When our bench shaker runs bare at 3,000 rpm, 77 N of imbalance remains, and at least 2 kg of dead weight low in its dry housing must steady it. The weight lies on four bosses, under a drive plate 20 mm above them, round M6 screws at (±81, -56) and (±81, 22) from the motor's axis (y rearward), in a space 197 mm wide from y = -71 to 49.5. The drive is lowered in from above with all that hangs from it: a 68 mm motor, a half disc of 43.5 mm radius that points forward and later spins underneath, two 21 mm springs at (±65, 0) that circle by 1.5 mm, 4 mm leads running forward at x = 31, and 7.6 mm screw heads that project 0.2 mm at (±49, 28) and (0, -56); we build 3,000 a year.

Steel plate 20 mm thick fills the height between bosses and drive plate. At 192 x 118 mm, less the openings, it has about 14,500 mm² and weighs 14,500 x 20 x 7.85e-6 = 2.3 kg. No edge has to fit anything, so S235 is plasma-cut, drilled, deburred and zinc plated.

One joined opening lets the drive drop straight in. It is 72 mm across for the motor and widens in front to a half circle of 45.5 mm radius, 2 mm clear of the half disc. A 27 mm slot reaches out to both springs and leaves 13.5 - 10.5 - 1.5 = 1.5 mm as they circle. The 14 mm channel for the leads is open at the front edge, so that they need no threading.

Four 6.6 mm holes pass the M6 screws. Three of 10 mm clear the projecting heads; without them the drive plate would not lie flat.

CAD program (build123d, mm):

```python
"""Ballast."""

from build123d import *

BALLAST_T = 20
CHASSIS_FRONT = -70
BALLAST_HALF, BALLAST_REAR, LEAD_WAY = 96, 48, (31, 14)  # x and width of the open way for the motor's leads
BOLTS = [(x, y) for x in (-81, 81) for y in (-56, 22)]  # like all places here, from the motor's axis
IDLERS = [(-49, 28), (49, 28), (0, -56)]
CRANK_ROOM = 10
MOTOR_D = 68
LOW_R = 43.5
TIES = [(-65, 0), (65, 0)]
TIE_ROOM = 27


def both_halves(corners):
    return corners + [(-x, y) for x, y in reversed(corners)]


def outline(corners, radius):
    """A symmetric outline with round corners, from the corners of its right half."""
    with BuildSketch() as sketch:
        Polygon(*both_halves(corners), align=None)
        fillet(sketch.vertices(), radius)
    return sketch.sketch


def ballast_outline():
    """Motor, lower weight, springs and leads all drop into it from above."""
    with BuildSketch() as sketch:
        add(outline([(BALLAST_HALF, CHASSIS_FRONT), (BALLAST_HALF, BALLAST_REAR)], 4))
        Circle(MOTOR_D / 2 + 2, mode=Mode.SUBTRACT)
        add(split(Circle(LOW_R + 2, mode=Mode.PRIVATE), Plane.XZ, mode=Mode.PRIVATE), mode=Mode.SUBTRACT)
        SlotCenterPoint((0, 0), TIES[1], TIE_ROOM, mode=Mode.SUBTRACT)
        with Locations((LEAD_WAY[0], 0)):
            Rectangle(LEAD_WAY[1], 1 - CHASSIS_FRONT, align=(Align.CENTER, Align.MAX), mode=Mode.SUBTRACT)
        fillet(sketch.vertices().filter_by(lambda corner: abs(corner.X) < LOW_R + 2), 2)
    return sketch.sketch


with BuildPart() as ballast:
    extrude(ballast_outline(), amount=BALLAST_T)
    with Locations(*BOLTS):
        Hole(3.3)
    with Locations(*IDLERS):
        Hole(CRANK_ROOM / 2)

result = ballast.part
```
